It closes a micro servo, mounts it and steadies its shafts. Millimetres from the middle of the base, x toward the output, z up.

- Middle case: rim 24×9 at z 11.5; 0.8 dowels, 1 high, at (±9.29, ±3.39).
- Screws, 1.0, from below at (±10.85, ±3.35), ending at z 14.7.
- Motor: 6 across, x −8.35, top z 20.8.
- Gear pins, 0.8: x −2.36, top z 14; x 2.06, top z 17.5. Their gears end at z 11.95 and 16.3; the second has a 3.24 pinion.
- Output: x 6.7, journal 3.8, 30 N sideways; gear top z 16.3, lever underside z 18.6. Its lug (radii 2.67 to 3.64, top z 17.1, 65.5° wide about +x) must stop 57° each way, against 56 mN m.
- Host: plate at z 14.5, M1.4 screws 28 apart, 31 overall.
- Damp air, drops; 300,000 yearly. Core pins hold 0.01.

Three shaft ends and four dowels have to line up, so one moulding forms all their seats: a 3.84 mm bore for the journal and 0.81 mm sockets for the pins. PA6 is tough in a drop and lets the screws form their own threads in 0.8 mm pilot holes.

The deck is at z 18.1. Only the motor needs more, so a step rises over it, its ceiling 0.1 mm above the can. The first pin ends low. A 2 mm post reaches down to it, braced both ways by 0.6 mm webs, and its end keeps the gear below to 0.05 mm of play.

Two ribs beside the bearing are the stops. At stall the lug presses on one with about 18 N over 0.97 × 0.75 mm, or 24 MPa.

The tabs are 3.5 mm long and 1.1 mm thick, with open 1.6 mm slots and an upright rib each. Outside, the draft starts at the tabs; the short skirt below is straight.

The part in build123d (millimetres):

```python
"""Top cover."""

from math import atan, cos, radians, sin, tan
from build123d import *

length, width = 24, 9
seam_high = 11.5
deck_z = 18.1
step_z = 21.7
step_length = 7.3
corner_r, edge_r, small_r, seam_break = 0.5, 0.3, 0.15, 0.08
draft_angle = 0.5
wall, deck_wall, inner_r, post_r = 0.7, 0.8, 0.2, 0.9
small_lead_in = 0.1
roof_z, ceiling_z = deck_z - deck_wall, step_z - deck_wall
tab_z, tab_thick, tab_length, tab_tip_width = 14.5, 1.1, 3.5, 7.2
slot_width, slot_root = 1.6, 0.6
rib_length, rib_thick, rib_top, rib_corner_r = 2.0, 1.0, 17.9, 0.4
screw_inset = 1.15
pilot_d = 0.8
pilot_depth = 3.8
screw_x, screw_y = length / 2 - screw_inset, width / 2 - screw_inset
pressure_angle = 20
centre_extra = 0.02
fine_pinion, fine_wheel = (0.2, 9, 0.45, 0.95, 1.3, 0), (0.2, 35, -0.45, 1.15, 1.2, 0.015)
motor_teeth, wheel1 = (0.2, 24, 0.8, 0.9, 1.35, 0.01), fine_wheel
pinion1, wheel2 = fine_pinion, fine_wheel
pinion4, wheel5 = (0.3, 8, 0.5, 0.9, 1.2, 0), (0.3, 22, -0.05, 1.1, 1.15, 0)


def centre_distance(pinion, wheel):
    """Of two shifted gears, with the allowance for moulded teeth."""
    alpha = working = radians(pressure_angle)
    count = pinion[1] + wheel[1]
    involute = tan(alpha) - alpha + 2 * tan(alpha) * (pinion[2] + wheel[2]) / count
    for _ in range(100):
        working = atan(involute + working)
    return pinion[0] * count / 2 * cos(alpha) / cos(working) + centre_extra


output_x = 6.7
pin2_x = output_x - centre_distance(pinion4, wheel5)
pin1_x = pin2_x - centre_distance(pinion1, wheel2)
motor_x = pin1_x - centre_distance(motor_teeth, wheel1)  # the middle of the step
well_z = 5.0
thrust_pad = 0.15
end_play = 0.05
wheel_gap = 0.3
face1, face2, face3, face4, face5 = 0.7, 0.7, 1.4, 2.8, 4.3
gear1_z = well_z + thrust_pad + end_play
gear2_z = gear1_z + face1 + wheel_gap
gear3_z = gear2_z + face2 + wheel_gap
gear4_z = gear3_z + face3 + wheel_gap
output_z = gear4_z + face4 + wheel_gap
stack_z = output_z + face5 + end_play
pin_d = 0.8
pin_boss_d = 2.0
pin2_socket_d = 1.6
web = 0.6
pin1_z, pin1_length, pin2_z, pin2_length = 4.0, 10, 4.5, 13
journal_play = 0.04
socket_play = 0.01
journal_d = 3.8
travel = 90  # commanded, for pulses of 1 to 2 ms
overtravel = 12
lug_angle = 4 * 360 / wheel5[1]
stop_thick = 0.9
bearing_boss_d = 5.1
motor_d = 6
motor_play = 0.1
BASE = (Align.CENTER, Align.CENTER, Align.MIN)


def level(z):
    return Plane.XY.offset(z)


def polar(r, angle):
    return r * cos(radians(angle)), r * sin(radians(angle))


def screw_places(z=0):
    return [(sx * screw_x, sy * screw_y, z) for sx in (-1, 1) for sy in (-1, 1)]


def tip_radius(teeth):
    module, count, shift, addendum, *_ = teeth
    return module * (count / 2 + shift + addendum)


def disc(d, flat=None):
    """A circle, or a D that measures flat from its back to its flat on +x."""
    with BuildSketch(mode=Mode.PRIVATE) as outline:
        Circle(d / 2)
        if flat:
            with Locations((flat - d / 2, 0)):
                Rectangle(d, d, align=(Align.MIN, Align.CENTER), mode=Mode.SUBTRACT)
    return outline.sketch


def rectangle(along, across):
    with BuildSketch(mode=Mode.PRIVATE) as outline:
        Rectangle(along, across)
    return outline.sketch


def sector(r, angle):
    """A sector about +x."""
    with BuildSketch(mode=Mode.PRIVATE) as outline:
        with BuildLine():
            Polyline(polar(r, -angle / 2), (0, 0), polar(r, angle / 2))
            ThreePointArc(polar(r, angle / 2), (r, 0), polar(r, -angle / 2))
        make_face()
    return outline.sketch


def case_outline(inset=0.0):
    with BuildSketch(mode=Mode.PRIVATE) as outline:
        RectangleRounded(length - 2 * inset, width - 2 * inset, corner_r)
    return outline.sketch


def room_outline(inset=0.0, x_from=-length, x_to=length):
    """The inside of the case between two stations, with a screw post in each corner."""
    with BuildSketch(mode=Mode.PRIVATE) as outline:
        Rectangle(length - 2 * (wall + inset), width - 2 * (wall + inset))
        with GridLocations(length, width, 2, 2):
            RectangleRounded(4 * screw_inset, 4 * screw_inset, post_r, mode=Mode.SUBTRACT)
        with Locations(((x_from + x_to) / 2, 0)):
            Rectangle(x_to - x_from, width, mode=Mode.INTERSECT)
        fillet([v for v in outline.vertices() if all(e.geom_type == GeomType.LINE for e in outline.edges() if e.distance_to(v) < 1e-6)], edge_r)
    return outline.sketch


def drafted(outline, z_from, z_to, end_r=0.0):
    """A prism of that outline, whose sides lean in from z_from on; end_r rounds the edges at z_to."""
    way = (0, 0, 1 if z_to > z_from else -1)
    with BuildPart(mode=Mode.PRIVATE) as prism:
        extrude(level(z_from) * outline, abs(z_to - z_from), dir=way)
        draft([f for f in prism.faces() if abs(f.normal_at().Z) < 0.5], Plane((0, 0, z_from), z_dir=way), draft_angle)
        if end_r:
            fillet(prism.faces().sort_by(Axis((0, 0, 0), way))[-1].edges(), end_r)
    return prism.part


def bore(d, z_mouth, z_end, mouth=small_lead_in):
    """The room of a round hole along z, with a lead-in at its mouth."""
    way = 1 if z_end > z_mouth else -1
    with BuildPart(mode=Mode.PRIVATE) as hole:
        with BuildSketch(Plane.XZ):
            Polygon((0, z_mouth), (d / 2 + mouth, z_mouth), (d / 2, z_mouth + way * mouth), (d / 2, z_end), (0, z_end), align=None)
        revolve(axis=Axis.Z)
    return hole.part


def tab():
    """The mounting tab at the output end, with its slot, and its rib flush with the back of the case."""
    root_x, rib_x, tip_x, rib_y = length / 2 - wall, length / 2 + rib_length, length / 2 + tab_length, width / 2 - rib_thick
    with BuildPart(mode=Mode.PRIVATE) as ear:
        with BuildSketch(mode=Mode.PRIVATE) as plan:
            Polygon((root_x, -width / 2), (tip_x, -width / 2), (tip_x, tab_tip_width - width / 2), (rib_x - wall, rib_y + wall / 2), (root_x, rib_y + wall / 2), align=None)
            with Locations((tip_x + slot_root, 0)):
                SlotOverall(2 * tab_length, slot_width, mode=Mode.SUBTRACT)
            fillet(plan.vertices().group_by(Axis.X)[-1], edge_r)
        add(drafted(plan.sketch, tab_z, tab_z + tab_thick))
        fillet([e for e in ear.faces().sort_by(Axis.Z)[-1].edges() if e.center().X > length / 2], small_r)
        with BuildSketch(mode=Mode.PRIVATE) as foot, Locations((root_x + edge_r, rib_y)):
            Rectangle(rib_x - root_x - edge_r, rib_thick, align=Align.MIN)
        with BuildPart(mode=Mode.PRIVATE) as rib:
            add(drafted(foot.sketch, tab_z, rib_top))
            fillet(rib.edges().filter_by(Axis.Y).group_by(Axis.Z)[-1].sort_by(Axis.X)[-1], rib_corner_r)
            fillet([e for e in rib.edges() if e.center().Z > tab_z + tab_thick and e.center().X > length / 2 and abs(e.tangent_at().Y) < 0.5], small_r)
        add(rib.part)
    return ear.part


step_x = step_length - length / 2
with BuildPart() as cover:
    # skirt, deck and step
    extrude(level(seam_high) * case_outline(), tab_z - seam_high)
    chamfer(cover.faces().sort_by(Axis.Z)[0].edges(), seam_break)
    add(drafted(case_outline(), tab_z, deck_z, edge_r))
    with BuildSketch(mode=Mode.PRIVATE) as step, Locations((step_x - step_length / 2, 0)):
        RectangleRounded(step_length, width, corner_r)
    add(drafted(step.sketch, tab_z, step_z, edge_r))
    ear = tab()
    add([ear, ear.mirror(Plane.YZ)])
    # gear chamber, and the room of the motor and its leads in the step
    add(drafted(room_outline(), seam_high, roof_z, inner_r), mode=Mode.SUBTRACT)
    add(drafted(room_outline(x_to=step_x - wall), seam_high, ceiling_z, inner_r), mode=Mode.SUBTRACT)
    with Locations((motor_x, 0, seam_high)):
        pocket_r, depth = (motor_d + motor_play) / 2, ceiling_z - seam_high
        Cone(pocket_r + depth * tan(radians(draft_angle)), pocket_r, depth, align=BASE, mode=Mode.SUBTRACT)
    # a rib to each side wall, whose flanks are the travel stops, and the output bearing, closed all round and tied to the socket of pin 2
    with BuildSketch(level(stack_z)):
        with Locations((output_x, 0)):
            Rectangle(2 * stop_thick, width - wall)
            add(sector(width, travel + 2 * overtravel + lug_angle), mode=Mode.SUBTRACT)
            Circle(bearing_boss_d / 2)
        with Locations(((pin2_x + output_x) / 2, 0)):
            SlotCenterToCenter(output_x - pin2_x, pin2_socket_d)
    extrude(amount=roof_z - stack_z)
    with Locations((output_x, 0)):
        add(bore(journal_d + journal_play, stack_z, deck_z, 2 * small_lead_in), mode=Mode.SUBTRACT)
    # post of pin 1, braced both ways; it holds the third gear down
    with Locations((pin1_x, 0)):
        add(drafted(disc(pin_boss_d), roof_z, output_z))
        for size in ((web, width - wall), (2 * (pin2_x - pin1_x - tip_radius(pinion4) - wheel_gap), web)):
            add(drafted(rectangle(*size), roof_z, output_z + wheel_gap))
    # sockets for the pins' upper ends
    for x, mouth_z, pin_top in ((pin1_x, output_z, pin1_z + pin1_length), (pin2_x, stack_z, pin2_z + pin2_length)):
        with Locations((x, 0)):
            add(bore(pin_d + socket_play, mouth_z, pin_top + end_play), mode=Mode.SUBTRACT)
    # pilot holes of the case screws
    with Locations(screw_places()):
        add(bore(pilot_d, seam_high, seam_high + pilot_depth, 2 * small_lead_in), mode=Mode.SUBTRACT)

result = cover.part
```
